Inside a turning camera body, a servo rides on a bearing-held hub by its own output, so its case must be kept from rotating without being pushed off that axis. Taking the output axis in the servo's mounting face as origin, the case has two M2 threads at (-22.5, ±8), and the body floor offers one M2 thread at (-25.6, 18.5), level with that face, where a seat can be sunk to suit. The servo stalls at 0.88 N m; the body's wall stands at x -28.5, a coiled cable starts at x -18.7, and 3.5 mm is free below the face. Needed: 500 a year.

Only rotation needs holding, so this is a tether and not a mount: stiff along y, soft in the other directions. I laser-cut it flat from 0.46 mm stainless 304.

A bar 4.2 wide takes the two case screws. From its far end a neck 2 wide runs back beside it, past a slit of 0.8, to the eye at the floor's thread. Folding it back gives about 22 mm of free neck in a narrow space. A height error of 0.1 mm then loads the servo with only some 0.35 N (12EI/L³ = 3.5 N/mm).

At stall the eye takes 0.88 / 0.0256 = 34 N. The neck sees 37 MPa of pull, and about 90 MPa of bending because the eye sits 0.8 off its centre line. The sum stays under the 205 MPa yield.

The eye's hole is 2.6 for an M2 screw, so the servo finds its place before it is tightened.

The model, in build123d:

```python
"""Pan bracket. Torque arm: the servo rides on the hub, and this long neck holds its tail along y but yields in x and z.
z = 0 is the bracket's underside; the servo's mounting face lies on its top, at z = 0.46."""

from build123d import *

CLEAR = {2: 2.4, 2.5: 2.9, 3: 3.4}
FLOAT_HOLE = 2.6  # lets a bracket find its place round an M2 screw
SHEET = 0.46  # stainless 304
SERVO_L = 34
SERVO_NOSE = 9.5
SERVO_MID = SERVO_NOSE - SERVO_L / 2
NOSE_HOLE, TAIL_HOLE, SIDE_HOLE = SERVO_MID + 15, SERVO_MID - 15, 8
SERVO_HOLES = [(x, y) for x in (TAIL_HOLE, NOSE_HOLE) for y in (-SIDE_HOLE, SIDE_HOLE)]
LINK_BAR = 4.2
LINK_SLIT = 0.8
LINK_NECK = 2
LINK_EYE = (-25.6, 18.5)
LINK_EYE_D = 5
LINK_X = TAIL_HOLE - LINK_BAR / 2 - LINK_SLIT - LINK_NECK / 2


def corners(sketch):
    """The vertices of a sketch at which its outline has a kink."""
    ways = lambda v: [e.tangent_at(t) for e in sketch.edges() for t in (0, 1) if (e.position_at(t) - Vector(v)).length < 1e-5]
    return [v for v in sketch.vertices() if len(w := ways(v)) == 2 and w[0].cross(w[1]).length > 0.02]


def pan_bracket_outline():
    heel = -SIDE_HOLE - LINK_BAR / 2
    with BuildSketch(mode=Mode.PRIVATE) as s:
        with Locations((TAIL_HOLE, heel)):
            Rectangle(LINK_BAR, -2 * heel, align=(Align.CENTER, Align.MIN))
            Rectangle(TAIL_HOLE - LINK_X, LINK_BAR, align=(Align.MAX, Align.MIN))
        with Locations((LINK_X, heel)):
            Rectangle(LINK_NECK, LINK_EYE[1] - heel, align=(Align.CENTER, Align.MIN))
        with Locations(LINK_EYE):
            Circle(LINK_EYE_D / 2)
        fillet(corners(s), 0.35)
    return s.sketch


with BuildPart() as bracket:
    extrude(pan_bracket_outline(), SHEET, dir=(0, 0, 1))
    with Locations(*SERVO_HOLES[:2]):
        Hole(CLEAR[2] / 2)
    with Locations(LINK_EYE):
        Hole(FLOAT_HOLE / 2)

result = bracket.part
```
